The pulley drives a round-tooth belt of 8 mm pitch and 50 mm width with 44 teeth, at up to 230 N·m, 4 kN of belt pull and 6,000 rpm. Depths count from its front face, which is level with that of a slit taper bushing: the bushing's flange is 81 mm across and 11 mm deep, its barrel then tapers 1:16 on diameter from 55.6 mm and ends at 33 mm, and three M6 bolts on a 68 mm circle reach to 28 mm. The belt's middle runs at 32.5 mm, between two guide rims of 102 mm bore, 1.5 mm thick and 2.5 mm deep over their flare; 2,000 pulleys a year are wanted for a dusty, wet hall.

Round belt teeth allow round grooves. These are drilled 5.7 mm in an oversize C45 blank, which is then turned down to 110.7 mm and so opens them 3.5 mm deep. The holes' centres lie inside that diameter, which leaves undercut edges, so the tips are milled to R0.8 to spare the belt.

The pulley is 65 mm wide, with 60 mm between the rims for a 50 mm belt. Each rim sits on a 102.08 mm shoulder just below the grooves' roots, against the tooth ends, and the shoulder's edge is rolled 0.7 mm over it.

A 22 mm web, from 15 to 37 mm deep, carries the taper and lies under the belt's middle. It is tapped M6 for the bolts. The front recess, 92 mm across, takes the bushing's flange and leaves 4 mm behind it, so the taper tightens before the flange can touch. The ring between recess and grooves is 5.9 mm thick.

CAD program (CadQuery, mm):

```python
"""Pulley."""

import math
import cadquery as cq

TEETH, PULLEY_D, PULLEY_W = 44, 110.7, 65
GROOVE_D, GROOVE_DEPTH, TIP_R = 5.7, 3.5, 0.8  # for the round teeth of an HTD 8M belt
RIM_D = 121
RIM_SEAT = 102
RIM_SEAT_L = 2.5
RIM_T = 1.5
STAKE = 0.7  # the seat's edge is rolled this far over the rim
RECESS_D, RECESS_DEPTH, WEB_T = 92, 15, 22
BUSH_T = 11
BARREL_D = 55.6
TAPER = 1 / 16
BOLT_R = 34
BOLTS = (60, 180, 300)


def polar(radius, angle):
    return radius * math.cos(math.radians(angle)), radius * math.sin(math.radians(angle))


def barrel_r(z):
    """The taper's radius at z behind the front of bushing and pulley."""
    return (BARREL_D - (z - BUSH_T) * TAPER) / 2


WEB_END = RECESS_DEPTH + WEB_T
PULLEY_FRONT = [(RECESS_D / 2 + 0.5, 0), (RECESS_D / 2, 0.5), (RECESS_D / 2, RECESS_DEPTH), (barrel_r(RECESS_DEPTH) + 0.5, RECESS_DEPTH), (barrel_r(RECESS_DEPTH + 0.5), RECESS_DEPTH + 0.5), (barrel_r(WEB_END), WEB_END)]
PULLEY_BACK = [(RECESS_D / 2 + 0.5, PULLEY_W), (RECESS_D / 2, PULLEY_W - 0.5), (RECESS_D / 2, WEB_END)]
PULLEY_STAKED = [(RIM_SEAT / 2 - 1.5, 0), (RIM_SEAT / 2 + STAKE, 0.5), (RIM_SEAT / 2 + STAKE, RIM_SEAT_L - RIM_T), (RIM_SEAT / 2 + 0.04, RIM_SEAT_L - RIM_T), (RIM_SEAT / 2 + 0.04, RIM_SEAT_L), (RIM_D / 2, RIM_SEAT_L)]


def pulley_teeth():
    """The section through the teeth."""
    pitch = 360 / TEETH
    outer_r = PULLEY_D / 2
    groove_r = GROOVE_D / 2
    groove_at = outer_r - GROOVE_DEPTH + groove_r

    # centre of a tip's rounding, as seen from the groove's middle line
    tip_at = outer_r - TIP_R
    tip = math.acos((tip_at**2 + groove_at**2 - (groove_r + TIP_R) ** 2) / (2 * tip_at * groove_at))

    # where the rounding runs into the groove
    share = groove_r / (groove_r + TIP_R)
    x = groove_at + (tip_at * math.cos(tip) - groove_at) * share
    y = tip_at * math.sin(tip) * share
    flank_r, flank = math.hypot(x, y), math.degrees(math.atan2(y, x))
    tip = math.degrees(tip)

    teeth = cq.Workplane("XY").moveTo(*polar(outer_r, tip - pitch / 2))
    for k in range(TEETH):
        groove = (k + 0.5) * pitch
        teeth = (
            teeth.threePointArc(polar(outer_r, k * pitch), polar(outer_r, groove - tip))
            .tangentArcPoint(polar(flank_r, groove - flank), relative=False)
            .threePointArc(polar(outer_r - GROOVE_DEPTH, groove), polar(flank_r, groove + flank))
            .tangentArcPoint(polar(outer_r, groove + tip), relative=False)
        )
    return teeth.close()


outside = PULLEY_STAKED

pulley = (
    cq.Workplane("XZ")
    .polyline(outside + [(r, PULLEY_W - z) for r, z in outside[::-1]] + PULLEY_BACK + PULLEY_FRONT[::-1])
    .close()
    .revolve(360, (0, 0, 0), (0, 1, 0))
    .intersect(pulley_teeth().extrude(PULLEY_W))
)
bolt_holes = cq.Workplane("XY").pushPoints([polar(BOLT_R, a) for a in BOLTS]).circle(3).extrude(PULLEY_W)

result = pulley.cut(bolt_holes)
```
